A pool robot of 10.4 kg meets walls at 0.19 m/s and then slides along them; a free roller at each corner must touch first and roll. It turns on a fixed upright acetal axle that hangs from a bracket. Measured down from the bracket's underside, the axle tapers from 7.8 mm across at the top to 7.6 at 10.8 mm, where a 9 mm washer and a screw close it. The side cover's face lies in the plane of the axle, and the roller must stand at least 12 mm proud of it, in a window 29.5 wide there that ends at least 15.6 below the bracket. Inboard, 14.5 from the axle's middle, a strap of the cover backs the roller in a knock. There is no grease, only chlorinated water with some grit. 400,000 a year.

With water as the only lubricant, acetal would come to mind, but the axle is acetal too, and acetal wears fast on itself. So the roller is to be moulded in unfilled PBT: it slides well on acetal, hardly swells and needs no bush. At 28 mm across, the roller stands 14 mm proud and clears the window by about 0.8 on each side and the strap by 0.5.

It is 13 mm high and hollow from below: a 2.5 mm top face joins the rim to a hub, which keeps the sections even and lets the mould open straight. The hub's bore tapers from 8.0 to 7.8 with the axle, so play stays near 0.2 all along it. The hub ends 3 mm above the rim's lower edge, which takes the washer and most of the screw's head inside the roller. End play is 0.8 in all, room for grit to wash out.

Twelve shallow upright grooves give the rim a tread. They stop 2 mm below the top, so the mould parts on a plain edge.

CAD program (CadQuery, mm):

```python
"""Guide roller, upright about z; the bracket's underside is at z = 57.5."""

import cadquery as cq

WALL = 2.5
RIB_DRAFT = 0.6
COVE = 1.2
ROLLER_R = 14
ROLLER_Z = 44
ROLLER_H = 13

top = ROLLER_Z + ROLLER_H
outer_edge = cq.selectors.RadiusNthSelector(-1)

roller = (
    cq.Workplane("XZ")
    .polyline([
        (ROLLER_R - 2.2, ROLLER_Z),
        (ROLLER_R - 0.15, ROLLER_Z),
        (ROLLER_R, top),
        (4, top),
        (3.9, ROLLER_Z + 3),
        (5.9, ROLLER_Z + 3),
        (6.1, top - WALL),
        (ROLLER_R - 2.4, top - WALL),
    ])
    .close()
    .revolve(360, (0, 0, 0), (0, 1, 0))
)
roller = roller.faces("|Z").faces(">Z[-2]").edges("%CIRCLE").fillet(COVE)
roller = roller.faces("<Z").edges(outer_edge).fillet(1.5)
roller = roller.faces(">Z").edges(outer_edge).fillet(1)

tread = (
    cq.Workplane("XY", origin=(0, 0, ROLLER_Z - 1))
    .polarArray(ROLLER_R + 0.1, 0, 360, 12)
    .rect(1.6, 1.2)
    .extrude(ROLLER_H - 1, taper=RIB_DRAFT)
)

result = roller.cut(tread)
```
